- Ring round the camera dome of a diving drone. It covers the gap between dome and hull and must not reflect light into the lens.
- Measured in mm from the nose plane (y, aft) and the camera's axis.
- Dome: a sphere of radius 35 centred at y 36. Do not touch it.
- Dome's retaining ring: front face at y 38.
- Two side covers close round the ring from left and right. Together they form a 111 bore that ends in a small shoulder at y 15. Their front edge lies at y 0 on the centre line and sweeps back by 10 at 56 to the side.
- Each cover has a peg, 3.6 to 3.9 thick, at y 21 on the axis's level, reaching in to 50.5 from the axis.
- The camera tilts 30° up and down; keep its view as open as possible.
- Light knocks, flooded with sea water.
- 300 pieces a year.

The covers already close round this ring, so it needs no screws: their pegs and the shoulder can trap it. Black ABS, injection moulded and pulled straight toward the nose, suits a plain ring with an open cone.

The front band is 110 to 110.6 mm across and ends at y 14.8, just ahead of the shoulder. Behind it the ring steps down to 107 mm and passes inside the covers. Two 4 mm side holes take the pegs. They lie across the mould's pull, so they are drilled afterwards in a jig.

Inside, a cone of about 3 mm wall opens from the dome to 100 mm at the rim, which keeps the view wide. The inner lip is about 68 mm across and clears the dome by about 1 mm. Whether the rim shows at full tilt has to be checked with the real lens. Black alone does not keep light out of the lens, as a smooth face still mirrors what strikes it at a flat angle. The mould therefore gives the cone and the lip a matt texture, spark-eroded to VDI 3400 Ref 30, which their slope releases easily.

The rim follows the covers' sweep and stands 0.5 mm proud of them, so it takes a knock before their thin edges do. The back is hollow, which keeps the cone near 3 mm. It is 104 mm across at its front end, which lies at y 2.5 on the centre line. A hollow of 102 mm that ended at y 4 would leave 4.2 mm in the front band and about 5 mm at the rim, and ABS tends to sink above about 3.5 mm. This one leaves about 3.2 mm in the band, 3.5 mm at the rim and 1.1 mm in the wall behind the step. That wall still holds the ring on its pegs: 2 x 2 x 1.1 mm² behind each hole, at 20 MPa, bears about 90 N.

CAD program (CadQuery, mm):

```python
"""Bezel."""

import math
import cadquery as cq

CAMERA_Z = 268
BEZEL_R, BEZEL_SEAT, NOSE_SWEEP = 55.5, 15, 10
FRONT_Z = (124, 197)
BEZEL_PEG_Y = 21


def nose_trim(back=0):
    """All that lies ahead of the bezel's rim, which sweeps back at the sides."""
    rim = [(x, back + NOSE_SWEEP * (x / 56) ** 2) for x in range(-70, 71, 14)]
    z0, z1 = FRONT_Z[1] + 6, 345
    return (
        cq.Workplane("XY", origin=(0, 0, z0))
        .spline(rim)
        .lineTo(70, -70)
        .lineTo(-70, -70)
        .close()
        .extrude(z1 - z0)
    )


def hoop(r, y, sweep=lambda turn: 0):
    """A ring about the y axis at y, which sweep(angle from the top) may bend out of its plane."""
    turns = [2 * math.pi * k / 24 for k in range(24)]
    points = [cq.Vector(r * math.sin(t), y + sweep(t), r * math.cos(t)) for t in turns]
    return cq.Wire.assembleEdges([cq.Edge.makeSpline(points, periodic=True, parameters=list(range(25)))])


def funnel(*hoops):
    return cq.Workplane(obj=cq.Solid.makeLoft([hoop(*h) for h in hoops], True))


def bezel_sweep(turn):
    return NOSE_SWEEP * (0.93 * math.sin(turn)) ** 2


def bare_bezel():
    y_axis = cq.Vector(0, 1, 0)
    seat = cq.Solid.makeCone(BEZEL_R - 0.5, BEZEL_R - 0.2, BEZEL_SEAT + 1.8, cq.Vector(0, -2, 0), y_axis)
    band = cq.Solid.makeCone(53.5, 53.3, 15, cq.Vector(0, 10, 0), y_axis)
    return (
        cq.Workplane(obj=seat)
        .union(cq.Workplane(obj=band))
        .cut(nose_trim(-0.5).translate((0, 0, -CAMERA_Z)))
        .cut(funnel((50.6, -8), (50, 0.6, bezel_sweep), (38.6, 17.5), (37.6, 21), (34, 21.5), (33.8, 24)))  # cone and lip, matt from the mould
        .cut(funnel((52.4, 40), (52, 2.5, bezel_sweep), (41, 19.5), (40, 23.6), (20, 23.7)))  # the hollow, which keeps band and rim from sinking
        .cut(cq.Workplane("XZ", origin=(0, 23.6, 0)).circle(42).extrude(-16.4))
    )


bezel = bare_bezel()
for x in (1, -1):
    bezel = bezel.cut(cq.Workplane("YZ", origin=(x * 48, BEZEL_PEG_Y, 0)).circle(2).extrude(x * 12))

result = bezel
```
